Turn signals on our warehouse robot shine out through a window in each rounded corner of its end covers. Design the lens that fills the window from inside.

The cover is 3 mm sheet with an inside radius of 137 mm at the corner, and runs on straight at both sides of it. Counting degrees round the corner from the end face, the window is a slanted four-sided opening between 13° and 59°, and between 218 and 255 mm above the floor. Left and right corners have mirrored windows. Behind the cover there is free height from 180 mm, where a steel plate lies, up to 282 mm. An amber lamp board stands behind the lens.

It carries no load, but it must keep dust out and survive a brush with a carton. The yearly need is 1,000.

Since the window slants, a lens cut to its shape would need a left and a right version. I make a plain curved strip that is larger than the window all round and the same top and bottom. Turned over, it fits the opposite corner.

The material is 3 mm acrylic, which passes the light and bends easily when hot. A blank is laser-cut, then bent over a form to an outer radius of 137 mm, so it lies close against the cover.

At 56 mm high it overlaps the window by at least 9 mm above and below, which leaves a land for adhesive. The curve runs through 70°, 11° past the window's far end. At the near end a 12 mm straight tail continues along the cover's flat front and adds bonding area there.

The model, in OpenSCAD:

```openscad
// Corner lens. Origin on the axis of the corner's curve, at the lens's mid-height, 237 mm above the floor; the end face lies toward -y.

$fn = 360;

T3 = 3.04;
CORNER_R = 140;
INSERT_H = 56;
INSERT_T = 3;
INSERT_ARC = 70;
INSERT_END = 12;

r = CORNER_R - T3 - INSERT_T / 2;

// Points from the -y axis round toward +x
function arc(radius, angle) =
    let (n = ceil($fn * angle / 360))
    [for (i = [0:n]) radius * [sin(angle * i / n), -cos(angle * i / n)]];

function reversed(points) =
    [for (i = [len(points) - 1:-1:0]) points[i]];

module section() {
    outer = r + INSERT_T / 2;
    inner = r - INSERT_T / 2;
    polygon(concat(
        [[-INSERT_END, -outer]],
        arc(outer, INSERT_ARC),
        reversed(arc(inner, INSERT_ARC)),
        [[-INSERT_END, -inner]]
    ));
}

module insert() {
    linear_extrude(height = INSERT_H, center = true)
        section();
}

insert();
```
